Three of these span the base of a benchtop dispensing robot and carry its table guide, which makes 900 a year. Measured from the middle of the span and the base's underside, each fits between side rails whose faces stand at ±244 mm, rests on their shelves at height 17 and carries the guide's flat underside at height 104; the rails' M5 screws enter at heights 23 and 98, and the guide's M4 screws come down at ±15.5 mm. The middle takes up to 130 N, bundles of wires and air have to pass through from front to back in three places, and one of the three members takes the frame's M4 earth screw.

The load is small, but both edges have to be true, because the guide lies straight on the upper one. I choose an I section in 6063: two bars of 24 x 12 mm joined by a 4 mm web. It is extruded, sawn to 488 mm and faced on both edges to 87 mm height.

The bars give M5 threads 15 mm deep in the ends and M4 threads 9.5 mm deep from above. A plain sheet web would have neither.

Three windows of 110 x 44 mm pass the wires. The guide stands over the middle one, where the upper bar works almost alone. Treated as clamped at both sides, it sees 130 x 110/8 = 1,790 N mm on a section modulus of 576 mm³, about 3 MPa. All three members get the M4 earth hole in the web, so they stay interchangeable.

The model, in CadQuery:

```python
"""Cross member."""

import cadquery as cq

PITCH = {3: 0.5, 4: 0.7, 5: 0.8, 6: 1, 12: 1.75}
CORE = {3: 2.5, 4: 3.3, 5: 4.2, 6: 5, 12: 10.2}
BASE_IN = 244  # inner face of a side rail
SLOT_ZS = (23, 98)
MEMBER_W, MEMBER_BAR, MEMBER_WEB = 24, 12, 4
WINDOW_XS, WINDOW = (-150, 0, 150), (110, 44, 10)  # in a cross member: width, height and corner radius
BOND_X = -75
BOND_Z = 68
MID_Z = sum(SLOT_ZS) / 2


def tapped(seats, size, depth):
    """Blind threads that begin at the seats, drilled three pitches deeper."""
    thread = seats.circle(size / 2).extrude(-depth)
    drill = seats.circle(CORE[size] / 2).extrude(-depth - 3 * PITCH[size])
    return thread.union(drill)


web = cq.Workplane("XY", origin=(0, 0, MID_Z)).box(2 * BASE_IN, MEMBER_WEB, SLOT_ZS[1] - SLOT_ZS[0])
bars = (
    cq.Workplane("XY")
    .pushPoints([(0, 0, z) for z in SLOT_ZS])
    .box(2 * BASE_IN, MEMBER_W, MEMBER_BAR)
)

# ways for air and wires
width, height, radius = WINDOW
windows = (
    cq.Workplane("XZ")
    .pushPoints([(x, MID_Z) for x in WINDOW_XS])
    .box(width, height, 2 * MEMBER_WEB)
    .edges("|Y")
    .fillet(radius)
)

bond = cq.Workplane("XZ", origin=(BOND_X, 0, BOND_Z)).circle(4 / 2).extrude(MEMBER_WEB, both=True)
end_threads = tapped(
    cq.Workplane("YZ", origin=(BASE_IN, 0, 0)).pushPoints([(0, z) for z in SLOT_ZS]), 5, 15
)
body_threads = tapped(
    cq.Workplane("XY", origin=(0, 0, SLOT_ZS[1] + MEMBER_BAR / 2)).pushPoints([(-15.5, 0), (15.5, 0)]), 4, 9.5
)

member = (
    web.union(bars)
    .cut(windows)
    .cut(bond)
    .cut(end_threads)
    .cut(end_threads.mirror("YZ"))
    .cut(body_threads)
)

result = member
```
